Two meshing gears, 61 mm outside and 50.8 apart, pump oil at 200 bar inside this middle housing of a truck pump, with peaks of 220. The gears are 66.4 wide and run between two 9.5 thick plates; the stack needs 0.1 of end play between the flat covers at front and rear. Taking the midpoint between the gears as datum, suction oil enters through the rear cover by a 30 mm passage 35 below, and leaves by a 26 mm passage 33 above. Four M16 studs on a 90.4 square pass through. With x to the right as seen from the rear and y up, the covers have slip holes for 8 x 24 dowels: at (29.5, 49) and (-29.5, -49) in front, and at (29.5, 49) and (29.5, -49) at the rear. A 2.6 mm square rubber ring seals each joint. The yearly number is 3,000.

At 200 bar the walls decide. I use GJL-300, sand cast with its outline following the bores and the stud lugs, and 4 of stock on each face. At the flats for the rating plate the side wall is 14 thick. If the whole pocket stood at 220 bar, the two walls would carry 22 × 111.9 / 28 = 88 MPa of mean tension; bending adds to that, so a pressure test must confirm it.

The bores are 61.1, which leaves 0.05 round the gear tips. The length is 66.4 + 19 + 0.1 = 85.5. One 30 wide slot, from 50 below the centre to 39 above, makes both the suction and the delivery chamber.

The seal grooves are 4 wide and 2.1 deep, so the ring is squeezed by 0.5. The dowel holes are 7.99, so the pins stay in this housing when the covers come off. Each bore's mouth is chamfered to let the plates in.

CAD program (CadQuery, mm):

```python
"""Gear housing."""

from math import radians, sin, tan
import cadquery as cq

DRAFT = 1.1
LEAN = tan(radians(DRAFT))
EDGE = 0.5
SKIN_EDGE = 0.3  # the break where a machined face meets the cast skin
FIT = 0.1
CENTRES = 50.8
DRIVE_X, IDLER_X = -CENTRES / 2, CENTRES / 2
GEARS = [(DRIVE_X, 0), (IDLER_X, 0)]
MODULE = 5
TEETH = 10
SHIFT = 0.1
GEAR_W = 66.4
GEAR_D = MODULE * (TEETH + 2 + 2 * SHIFT)
PLATE_T = 9.5
END_PLAY = 0.1
OUTLINE = [(74.8, 0, 70), (73.3, 15, 22), (62.5, 29, 14), (61.4, 63, 16.5), (27, 58.5, 30), (0, 62, 80)]
STUD_PITCH = 90.4
STUD_HOLE = 16.5
STUDS = [(a * STUD_PITCH / 2, b * STUD_PITCH / 2) for a, b in ((1, 1), (-1, 1), (-1, -1), (1, -1))]
DOWEL_PRESS = 7.99
DOWEL_DEPTH = 13
DOWEL_X = 29.5
DOWEL_Y = 49
FRONT_DOWELS, REAR_DOWELS = [(DOWEL_X, DOWEL_Y), (-DOWEL_X, -DOWEL_Y)], [(DOWEL_X, DOWEL_Y), (DOWEL_X, -DOWEL_Y)]
HOUSING_L = GEAR_W + 2 * PLATE_T + END_PLAY
POCKET_D, CHAMBER_Y = GEAR_D + FIT, 24
SEAL_PATH = [(92, 0, 35), (0, 58, 19)]
GROOVE_W = 4
GROOVE_DEPTH = 2.1
PAD_X, PAD_L, PAD_RAMP, PAD_R = 70, 40, 4, 3
INLET_Y = -35
INLET_D = 30


def rounded(workplane, corners):
    """A closed wire from its corners (x, y, radius)."""
    points = [cq.Vector(x, y, 0) for x, y, _ in corners]
    wire = workplane
    for i, (_, _, r) in enumerate(corners):
        corner = points[i]
        back = (points[i - 1] - corner).normalized()
        ahead = (points[(i + 1) % len(points)] - corner).normalized()
        half_angle = back.getAngle(ahead) / 2
        start = corner + back * (r / tan(half_angle))
        wire = wire.lineTo(start.x, start.y) if i else wire.moveTo(start.x, start.y)
        if r:
            middle = corner + (back + ahead).normalized() * (r / sin(half_angle) - r)
            end = corner + ahead * (r / tan(half_angle))
            wire = wire.threePointArc((middle.x, middle.y), (end.x, end.y))
    return wire.close()


def doubled(half):
    return half + [(-x, y, r) for x, y, r in half[::-1] if x]


def mirrored(quarter):
    """A closed wire from the corners of its first quarter."""
    half = doubled(quarter)
    return rounded(cq.Workplane("XY"), half + [(x, -y, r) for x, y, r in half[::-1] if y])


def bore(d, start, end, places):
    return cq.Workplane("XY", origin=(0, 0, start)).pushPoints(places).circle(d / 2).extrude(end - start)


def lead_in(d, z, way, place):
    """Breaks the mouth of a bore that goes from z along way."""
    x, y = place
    return cq.Workplane(
        obj=cq.Solid.makeCone(
            d / 2 + 2 * EDGE, d / 2, 2 * EDGE, cq.Vector(x, y, z - way * EDGE), cq.Vector(0, 0, way)
        )
    )


def gear_housing_casting():
    casting = mirrored(OUTLINE).extrude(HOUSING_L)
    # A flat for the rating plate on each side, drafted both ways
    for side in (1, -1):
        pad = rounded(
            cq.Workplane("XZ", origin=(side * PAD_X, 0, HOUSING_L / 2)),
            [
                (0, -PAD_L / 2, PAD_R),
                (side * 2 * PAD_RAMP, -PAD_L / 2 - PAD_RAMP, 0),
                (side * 2 * PAD_RAMP, PAD_L / 2 + PAD_RAMP, 0),
                (0, PAD_L / 2, PAD_R),
            ],
        ).val()
        for way in (1, -1):
            direction = cq.Vector(-side * 2 * LEAN, way, 0) * (STUD_PITCH / 2)
            casting = casting.cut(cq.Workplane(obj=cq.Solid.extrudeLinear(pad, [], direction)))
    return casting


def gear_pocket(d):
    """Both gear bores, with the suction chamber below the mesh and the delivery chamber above it."""
    pocket = (
        cq.Workplane("XY")
        .center(0, (INLET_Y + CHAMBER_Y) / 2)
        .slot2D(CHAMBER_Y - INLET_Y + INLET_D, INLET_D, 90)
        .extrude(HOUSING_L)
    )
    for gear in GEARS:
        pocket = pocket.union(bore(d, 0, HOUSING_L, [gear]))
    return pocket


def seal_band(width):
    outer = mirrored(SEAL_PATH).offset2D(width / 2).extrude(GROOVE_DEPTH)
    inner = mirrored(SEAL_PATH).offset2D(-width / 2).extrude(GROOVE_DEPTH)
    return outer.cut(inner)


housing = gear_housing_casting().faces("<Z or >Z").edges().chamfer(SKIN_EDGE)
housing = housing.cut(gear_pocket(POCKET_D))
groove = seal_band(GROOVE_W)
housing = housing.cut(groove).cut(groove.translate((0, 0, HOUSING_L - GROOVE_DEPTH)))
housing = housing.cut(bore(STUD_HOLE, 0, HOUSING_L, STUDS))
for face, way, dowels in ((0, 1, FRONT_DOWELS), (HOUSING_L, -1, REAR_DOWELS)):
    housing = housing.cut(bore(DOWEL_PRESS, face, face + way * DOWEL_DEPTH, dowels))
    for gear in GEARS:
        housing = housing.cut(lead_in(POCKET_D, face, way, gear))

result = housing
```
